- Carries the worm of a rotary table, and by a quarter turn takes it out of mesh.
- Datum: sleeve axis; z along it from the worm's middle towards the crank. "In" means towards the wheel.
- Housing bore: 62 mm, from its closed end at z −84 to 228. A hand collar fits on the sleeve from there to z 256.
- Worm: 45 mm over its teeth, fitted from the tail. In mesh its axis lies 3.5 mm in and 3.5 mm below.
- Bushes: tail 47 mm, 15 long; head 30 mm, 30 long.
- Wheel: radius 183.5 mm, 30 wide, centre 203.5 mm in.
- Backlash screw: M8, from above, at z 190.5, 26.5 mm in; its tip is level with the axis.
- Stop pin: 8 mm, from above, at z 185.5, 4 mm in; its tip is 26 mm above the axis.
- Clamp plug: 22 mm, vertical, at z 141, 33 mm out, hollowed to 27 mm radius.
- Thrust washer: 42 mm, z 67 to 70, between the worm shaft's shoulder and the sleeve.
- Collar screw: M10, from above, at z 245.
- Oil inlets: for the tail bush at z −82, from above, so the sleeve ends at z −81; for the head bush at z 172, from the outer side, level with the axis.
- Thrust 1.7 kN. Oiled. 120 a year.

What fixes the shape is fitting an offset worm inside a 62 mm bore. A 46 mm chamber lets the 45 mm worm pass. Set 4.95 mm off centre, it leaves 3 mm of wall at the thinnest side, and about 2.5 mm at the tail bush. I therefore choose steel, C45, turned and bored off centre, with the outside ground to 61.96 mm.

- **Window:** the wheel's rim enters the sleeve over 63 mm each side of the worm's middle, so the opening is 66 mm each way. It faces 45 degrees between the meshed and free positions and serves both.
- **Notch:** one cut near z 190 leaves two shelves level with the axis. One lands on the backlash screw. After a quarter turn the other meets the stop pin. The notch's end wall also stops the sleeve sliding out.
- **Neck:** 54 mm diameter and 26 mm wide, for the hollowed clamp plug to bed on.
- **Small holes:** an M10 thread holds the collar, and a 6 mm hole brings oil to the shaft.

The model, in CadQuery:

```python
"""Eccentric sleeve."""

import cadquery as cq

PITCH = 1.5  # ISO 261, coarse
PLAY = 0.04
EDGE = 0.5

WORM_X = 200
THROW = 3.5
SLEEVE_X = WORM_X + THROW
SLEEVE_D = 62
SLEEVE_TAIL = -81
SLEEVE_END = 256
WINDOW = 66
JOURNAL = 24
CHAMBER_D = 46
TAIL_BUSH_D = 47
HEAD_BUSH_D = 30
HEAD_BUSH_L = 30
CHAMBER_END = WINDOW + 4
COTTER_AT = (236.5, 141)
NECK_D = 54
NECK_W = 26
WINDOW_BACK = 7
HEAD_OIL_Y = 172
STOP_AT = (SLEEVE_X - 4, 185.5)
STOP_PIN_D = 8
NOTCH_SPAN, NOTCH_CORE = (STOP_AT[1] - STOP_PIN_D / 2 - 0.1, 196), (37, 12)  # leaves two shelves, for mesh screw and stop
COLLAR_SCREW_Y = 245
SLEEVE_R = (SLEEVE_D - PLAY) / 2
SLEEVE = [
    (0, SLEEVE_TAIL),
    (SLEEVE_R - EDGE, SLEEVE_TAIL),
    (SLEEVE_R, SLEEVE_TAIL + EDGE),
    (SLEEVE_R, COTTER_AT[1] - NECK_W / 2),
    (NECK_D / 2, COTTER_AT[1] - NECK_W / 2),
    (NECK_D / 2, COTTER_AT[1] + NECK_W / 2),
    (SLEEVE_R, COTTER_AT[1] + NECK_W / 2),
    (SLEEVE_R, SLEEVE_END - EDGE),
    (SLEEVE_R - EDGE, SLEEVE_END),
    (0, SLEEVE_END),
]
SLEEVE_BORE = [
    (0, SLEEVE_TAIL),
    (TAIL_BUSH_D / 2 + EDGE, SLEEVE_TAIL),
    (TAIL_BUSH_D / 2, SLEEVE_TAIL + EDGE),
    (TAIL_BUSH_D / 2, 2 - WINDOW),
    (CHAMBER_D / 2, 2 - WINDOW),
    (CHAMBER_D / 2, CHAMBER_END),
    ((JOURNAL + 1) / 2, CHAMBER_END),
    ((JOURNAL + 1) / 2, SLEEVE_END - HEAD_BUSH_L - 1),
    (HEAD_BUSH_D / 2, SLEEVE_END - HEAD_BUSH_L - 1),
    (HEAD_BUSH_D / 2, SLEEVE_END - EDGE),
    (HEAD_BUSH_D / 2 + EDGE, SLEEVE_END),
    (0, SLEEVE_END),
]
SLEEVE_TAP_D, SLEEVE_TAP_L = 10, 12.5
SLEEVE_OIL_HOLE_D, SLEEVE_OIL_HOLE_L = 6, 25  # feeds head bush and thrust washer along the shaft


def turned(profile):
    """Revolves a profile of (r, z) about z."""
    return cq.Workplane("XZ").polyline(profile).close().revolve(360, (0, 0), (0, 1))


sleeve = turned(SLEEVE).cut(turned(SLEEVE_BORE).translate((THROW, -THROW, 0)))

# window for the wheel, in and out of mesh, with room to take up wear
window = (
    cq.Workplane("XY")
    .box(SLEEVE_D, 2 * SLEEVE_D, 2 * WINDOW, centered=(False, True, True))
    .translate((-WINDOW_BACK, 0, 0))
    .rotate((0, 0, 0), (0, 0, 1), 45)
)
sleeve = sleeve.cut(window)

notch_w = NOTCH_SPAN[1] - NOTCH_SPAN[0]
notch = (
    cq.Workplane("XY", origin=(-SLEEVE_D, NOTCH_CORE[1], NOTCH_SPAN[0]))
    .box(2 * SLEEVE_D, SLEEVE_D - NOTCH_CORE[1], notch_w, centered=False)
)
sleeve = sleeve.cut(notch)

for s in (-1, 1):
    side = (
        cq.Workplane("ZX")
        .center(sum(NOTCH_SPAN) / 2, s * (NOTCH_CORE[0] + SLEEVE_D) / 2)
        .rect(notch_w, SLEEVE_D)
        .extrude(SLEEVE_D)
        .edges("|Y")
        .fillet(6)
    )
    sleeve = sleeve.cut(side)

# Collar screw
screw_plane = cq.Workplane("XZ", origin=(0, SLEEVE_D / 2, COLLAR_SCREW_Y))
sleeve = sleeve.cut(screw_plane.circle(SLEEVE_TAP_D / 2).extrude(SLEEVE_TAP_L))
sleeve = sleeve.cut(screw_plane.circle((SLEEVE_TAP_D - PITCH) / 2).extrude(SLEEVE_TAP_L + 3 * PITCH))

# Oil hole
sleeve = sleeve.cut(
    cq.Workplane("YZ", origin=(-SLEEVE_D / 2, 0, HEAD_OIL_Y))
    .circle(SLEEVE_OIL_HOLE_D / 2)
    .extrude(SLEEVE_OIL_HOLE_L)
)

result = sleeve
```
